This link joins the shoulder and elbow of a 12 kg robot, 614 mm apart on parallel axes, and swings from 90° back to 155° forward. From the shoulder axis and a datum plane on the robot's centre line, the shoulder reducer's rim bears on the link 60 mm to the right, with a 148 mm pilot and sixteen M8 threads in the rim on a 166 mm circle; the elbow reducer bears 39 mm to the right, with a 114 mm pilot and twelve through holes for M6 on a 127 mm circle. Peak moments are 1,550 N·m fore and aft and 870 N·m sideways, the forearm folds down in front, both reducers hold grease, and 1,500 a year are wanted at low weight. Stops on the turret and on the elbow housing, 110 to 120 mm from the axes and reaching 57 and 59 mm to the right, meet blocks on the link's inner side; the robot's harness is tied and guarded on its outer side.

Low weight and two bending directions call for a closed box section. A356 cast in sand round cores gives one without welds, and both reducer seats are then cut in one set-up, which keeps the axes parallel.

The beam is about 98 × 63 mm with 10 to 12 mm walls. Two 54 mm openings on the inner side support the core and let the sand out. Through an opening, fore-and-aft bending gives 1,550,000 × 49 / 2.76×10⁶ = 28 MPa, and sideways bending about 31 MPa more. The casting is heat-treated to T6, which brings yield to roughly 165 MPa from about half that as cast; fatigue at the openings' edges is to be tested.

The beam runs 37 mm behind the line of the axes, which leaves that much more room for the folded forearm.

Shoulder screws pass through from outside, with 31.5 mm of metal under their heads. The elbow's M6 threads are blind, 12.5 mm deep, so grease cannot escape along them. Plugged M10 ports serve both grease rooms.

The model, in CadQuery:

```python
"""Lower arm."""

import math
import cadquery as cq

LOWER_ARM = 614
LEAD_IN = 0.5
PITCH = {4: 0.7, 5: 0.8, 6: 1.0, 10: 1.5}
DRILL_POINT = 140
FORE = cq.Vector(1, 0, 0)
AFT = cq.Vector(-1, 0, 0)
LEFT = cq.Vector(0, 1, 0)
RIGHT = cq.Vector(0, -1, 0)
UP = cq.Vector(0, 0, 1)


def facing(way, at=(0, 0, 0)):
    return cq.Plane(at, LEFT if abs(way.x) > 0.9 else FORE, way)


def level(z):
    return facing(UP, (0, 0, z))


def side(y):
    return facing(RIGHT, (0, y, 0))


def polar(r, angle, centre=(0, 0)):
    return centre[0] + r * math.cos(math.radians(angle)), centre[1] + r * math.sin(math.radians(angle))


def rect(u0, u1, v0, v1, r=0):
    return [(u0, v0, r), (u1, v0, r), (u1, v1, r), (u0, v1, r)]


def circle(way, at, across_d, count, start=0):
    """The spots of a bolt circle."""
    return [facing(way, at).toWorldCoords(polar(across_d / 2, start + 360 * k / count)) for k in range(count)]


SHOULDER_GEAR = {"body": 148, "rim_to": 34, "case_bolts": (166, 16)}
ELBOW_GEAR = {"rim": 140, "body": 114, "rim_to": 33, "case_bolts": (127, 12)}
CARRIER_2_Y = -26
ARM_PARTING, ARM_WALL, ARM_MIDDLE, ARM_INNER = -84, 10, -37, -72
HUB_R, HUB_IN, HUB_OUT, DOME_OUT = 93, CARRIER_2_Y - SHOULDER_GEAR["rim_to"], -100, -113
HEAD_R, CARRIER_3_Y, CASE_3_TURN = 64, -6, 15
HEAD_IN = CARRIER_3_Y - ELBOW_GEAR["rim_to"]
HEAD_BOSSES = [polar(HEAD_R + 1, angle, (0, LOWER_ARM)) for angle in (-24, 156)]
BEAM = [
    (18, -88, 87, -63, -97, 8),
    (50, -89, 78, -63, -108, 10),
    (85, -88, 61, -63, -120, 12),
    (135, -87, 33, -66, -131, 16),
    (190, -86, 15, ARM_INNER, -135, 22),
    (250, -86, 12, ARM_INNER, -135, 22),
    (380, -86, 12, ARM_INNER, -135, 22),
    (450, -80, 21, ARM_INNER, -132, 20),
    (520, -70, 40, -67, -124, 16),
    (565, -64, 53, -61, -116, 18),
    (604, -60, 60, -59, -107, 20),
]
CORE_HOLE, CORE_HOLES_Z = 54, (251, 419)
GUARD_Z = 296
GUARD_HEIGHT = 96
GUARD_WIDTH = 76
BLOCK_Y = -46
SEAT_DEPTH = 31

# Holes: kind, diameter, depth, way, spots and, where there is one, the sink's diameter and height
ARM_SHOULDER_RING = ("drill", 9, 33, RIGHT, circle(RIGHT, (0, HUB_OUT + 8.5, 0), *SHOULDER_GEAR["case_bolts"]), (15.5, 28))
ARM_ELBOW_RING = ("tap", 6, 12.5, LEFT, circle(LEFT, (0, HEAD_IN, LOWER_ARM), *ELBOW_GEAR["case_bolts"], CASE_3_TURN))
ARM_GREASE = ("tap", 10, 34, RIGHT, [(0, DOME_OUT, -42), (0, DOME_OUT, LOWER_ARM + 30)])
HEAD_TAPS = ("tap", 6, 12, RIGHT, [(x, -104, z) for x, z in HEAD_BOSSES])
ARM_LUG_TAPS = ("tap", 5, 9, LEFT, [(x, BLOCK_Y, z) for x, z in ((-39, 106), (-12, 106), (-36, 484), (-7, 476))])
# One of the two drilled marks that line up across a joint at its zero
ARM_WITNESS = ("drill", 3, 1.5, UP, [(0, HEAD_IN - 6, LOWER_ARM + ELBOW_GEAR["rim"] / 2)])
ARM_USER_TAPS = (
    "tap", 6, 13, LEFT,
    [(ARM_MIDDLE + i * dx, ARM_INNER, z) for i in (-1, 1) for dx, z in ((40, 271), (40, 313), (27, 282), (27, 302))]
    + [(-64, ARM_INNER, 322), (-6, ARM_INNER, 214)],
)
ARM_MARK_TAPS = ("tap", 4, 8, LEFT, [(-26, BLOCK_Y, 124), (-26, BLOCK_Y, 136), (-22, BLOCK_Y, 474), (-22, BLOCK_Y, 486)])
GUARD_TAPS = [
    ("tap", 5, 10, way, [(ARM_MIDDLE + way.x * GUARD_WIDTH / 2, -143, GUARD_Z + dz) for dz in (-24, 24)])
    for way in (FORE, AFT)
]
ARM_TIES = ("tap", 5, 8, RIGHT, [(ARM_MIDDLE, -152, GUARD_Z + dz) for dz in (-36, 36)])
LOWER_ARM_HOLES = [
    ARM_SHOULDER_RING, ARM_ELBOW_RING, ARM_GREASE, HEAD_TAPS, ARM_LUG_TAPS, ARM_WITNESS,
    ARM_USER_TAPS, ARM_MARK_TAPS, *GUARD_TAPS, ARM_TIES,
]


def outline(plane, corners):
    """A closed wire through corners (u, v) or (u, v, radius)."""
    spots, arcs = [cq.Vector(c[0], c[1]) for c in corners], []
    for k, corner in enumerate(corners):
        p = spots[k]
        if len(corner) < 3 or not corner[2]:
            arcs.append((p,))
            continue
        a, b = (spots[k - 1] - p).normalized(), (spots[(k + 1) % len(spots)] - p).normalized()
        half = math.acos(a.dot(b)) / 2
        run = corner[2] / math.tan(half)
        arcs.append((p + a * run, p + (a + b).normalized() * (corner[2] / math.sin(half) - corner[2]), p + b * run))
    wire = cq.Workplane(plane).moveTo(arcs[0][0].x, arcs[0][0].y)
    for arc, following in zip(arcs, arcs[1:] + arcs[:1]):
        if len(arc) == 3:
            wire = wire.threePointArc(arc[1], arc[2])
        if (following[0] - arc[-1]).Length > 1e-6:
            wire = wire.lineTo(following[0].x, following[0].y)
    return wire.close()


def grown(corners, by):
    """The same counterclockwise corners with every side moved outward."""
    spots, out = [cq.Vector(c[0], c[1]) for c in corners], []
    for k, corner in enumerate(corners):
        a, b = (spots[k] - spots[k - 1]).normalized(), (spots[(k + 1) % len(spots)] - spots[k]).normalized()
        p = spots[k] + (a + b).cross(UP) * (by / (1 + a.dot(b)))
        out.append((p.x, p.y, corner[2] + by))
    return out


def lean(height, draft):
    return abs(height) * math.tan(math.radians(draft))


def block(y, corners, depth, draft, edge=0):
    """A block with its outline at y, widening with draft towards y - depth, and a rounded rim at y."""
    wires = [
        outline(side(y - depth), grown(corners, lean(depth, draft))).val(),
        outline(side(y), corners).val(),
    ]
    solid = cq.Workplane(obj=cq.Solid.makeLoft(wires, True))
    return solid.faces(">Y").edges().fillet(edge) if edge else solid


def spun(profile, way=UP, at=(0, 0, 0)):
    """A profile of (radius, height) or (radius, height, fillet) revolved about `way`."""
    across = facing(way, at).xDir
    return outline(cq.Plane(at, across, across.cross(way)), profile).revolve(360, (0, 0), (0, 1))


def boss(d, height, way, at, edge=1.5):
    """A drafted boss whose top lies at `at`."""
    return spun([(0, 0), (d / 2, 0, edge), (d / 2 + lean(height, 2), -height), (0, -height)], way, at)


def smooth(rows, count):
    """Rows at even heights, on curves that pass through the given ones without overshoot."""
    rates = [[(v - u) / (b[0] - a[0]) for u, v in zip(a, b)] for a, b in zip(rows, rows[1:])]
    slopes = [rates[0], *([2 * p * q / (p + q) if p * q > 0 else 0 for p, q in zip(a, b)] for a, b in zip(rates, rates[1:])), rates[-1]]
    out = []
    for i in range(count):
        z = rows[0][0] + (rows[-1][0] - rows[0][0]) * i / (count - 1)
        k = max(j for j in range(len(rows) - 1) if rows[j][0] <= z)
        h = rows[k + 1][0] - rows[k][0]
        t = (z - rows[k][0]) / h
        out.append([
            (1 + 2 * t) * (1 - t) ** 2 * a + t * (1 - t) ** 2 * h * p + t * t * (3 - 2 * t) * b + t * t * (t - 1) * h * q
            for a, b, p, q in zip(rows[k], rows[k + 1], slopes[k], slopes[k + 1])
        ])
    return out


def flowing(rows, section, count):
    """A smooth loft through level sections."""
    wires = [outline(level(row[0]), section(*row[1:])).val() for row in smooth(rows, count)]
    return cq.Workplane(obj=cq.Solid.makeLoft(wires))


def drilled(kind, d, depth):
    """Diameter and full depth of the drill that goes first."""
    if kind == "tap":
        return round(d - PITCH[d] + 0.01, 1), depth + 2 * PITCH[d]
    return d, depth


def point_length(d):
    return d / 2 / math.tan(math.radians(DRILL_POINT / 2))


def seat(d, at):
    """What a reducer's seat takes away."""
    r = d / 2
    return spun([(0, 0.2), (r + LEAD_IN, 0.2), (r + LEAD_IN, 0), (r, -LEAD_IN), (r, -SEAT_DEPTH), (0, -SEAT_DEPTH)], LEFT, at)


def cutters(kind, d, depth, way, spots, sink=None):
    """What a set of holes takes away."""
    drill_d, drill_depth = drilled(kind, d, depth)
    if sink:
        sink_d, sink_height = sink
        profile = [(0, sink_height), (sink_d / 2, sink_height), (sink_d / 2, 0), (d / 2, 0)]
    else:
        profile = [(0, 1.5), (d / 2, 1.5)]
    if kind == "tap":
        profile += [(d / 2, -depth), (drill_d / 2, -depth)]
    profile += [(drill_d / 2, -drill_depth), (0, -drill_depth - point_length(drill_d))]
    return cq.Workplane().newObject([spun(profile, way, spot).val() for spot in spots])


def beam_section(rear, front, inner, outer, r):
    near, far = lean(inner - ARM_PARTING, 3), lean(outer - ARM_PARTING, 3)
    return [(rear, ARM_PARTING), (rear + far, outer, r), (front - far, outer, r), (front, ARM_PARTING), (front - near, inner, 5), (rear + near, inner, 5)]


def room_section(rear, front, inner, outer, r):
    return rect(rear + ARM_WALL + 2, front - ARM_WALL - 2, outer + ARM_WALL, inner - ARM_WALL, 9)


def lower_arm_outside():
    arm = flowing(BEAM, beam_section, 22)
    arm = arm.cut(block(HUB_OUT, [(-70, 5, 6), (68, 5, 6), (52, 64, 60), (-2, 158, 16), (-68, 158, 16)], 40, 8))  # scoop over the shoulder screws
    arm = arm.cut(block(-92, [(-55, 482, 12), (7, 482, 12), (23, 542, 12), (-47, 542, 12)], 45, 6, 6))  # scoop under the elbow
    arm = arm.union(spun([(0, HUB_IN), (HUB_R, HUB_IN), (HUB_R, ARM_PARTING), (HUB_R - 0.5, HUB_OUT, 2), (68, HUB_OUT, 2), (63, DOME_OUT, 7), (0, DOME_OUT)], LEFT))
    arm = arm.union(spun([(0, HEAD_IN), (HEAD_R - 0.7, HEAD_IN), (HEAD_R, ARM_PARTING), (HEAD_R - 1, DOME_OUT, 20), (0, DOME_OUT)], LEFT, (0, 0, LOWER_ARM)))

    # stop blocks, rounded where they meet the beam
    arm = (
        arm.union(block(BLOCK_Y, rect(-48, -3, 97, 150, 8), 30, 3, 2))
        .edges(cq.selectors.BoxSelector((-52, -75, 94), (1, -55, 154), boundingbox=True))
        .fillet(6)
    )
    arm = (
        arm.union(block(BLOCK_Y, rect(-44, 8, 464, 520, 8), 32, 3, 2))
        .edges(cq.selectors.BoxSelector((-48, -77, 460), (12, -55, 524), boundingbox=True))
        .fillet(6)
    )

    arm = arm.union(
        cq.Workplane("XZ", origin=(ARM_MIDDLE, -152, GUARD_Z))
        .rect(GUARD_WIDTH, GUARD_HEIGHT)
        .extrude(-26)
        .edges("|Y")
        .fillet(4)
    )
    arm = arm.union(spun([(0, HEAD_IN), (ELBOW_GEAR["rim"] / 2, HEAD_IN), (ELBOW_GEAR["rim"] / 2, -56, 2), (0, -58)], LEFT, (0, 0, LOWER_ARM)))  # flange for the elbow reducer
    for x, z in HEAD_BOSSES:  # fixture bosses
        arm = arm.union(spun([(0, -62), (9, -62, 2), (10, ARM_PARTING), (9, -104, 2), (0, -104)], LEFT, (x, 0, z)))

    # grease rooms
    return (
        arm.cut(boss(112, 50, RIGHT, (0, HUB_IN - 43, 0), 1.5))
        .cut(boss(20, 8, RIGHT, (0, HUB_IN - 47, 0), 2))
        .cut(boss(90, 50, RIGHT, (0, HEAD_IN - 49, LOWER_ARM), 8))
    )


def lower_arm_room():
    room = flowing([(178, *BEAM[4][1:]), *BEAM[5:7], (462, *BEAM[7][1:])], room_section, 8)
    return room.union(
        cq.Workplane("XZ", origin=(0, ARM_INNER + 1, 0))
        .pushPoints([(ARM_MIDDLE, z) for z in CORE_HOLES_Z])
        .circle(CORE_HOLE / 2)
        .extrude(21)
    )


arm = lower_arm_outside().cut(lower_arm_room())
arm = arm.cut(seat(SHOULDER_GEAR["body"], (0, HUB_IN, 0)), clean=False)
arm = arm.cut(seat(ELBOW_GEAR["body"], (0, HEAD_IN, LOWER_ARM)), clean=False)
for holes in LOWER_ARM_HOLES:
    arm = arm.cut(cutters(*holes), clean=False)

result = arm
```
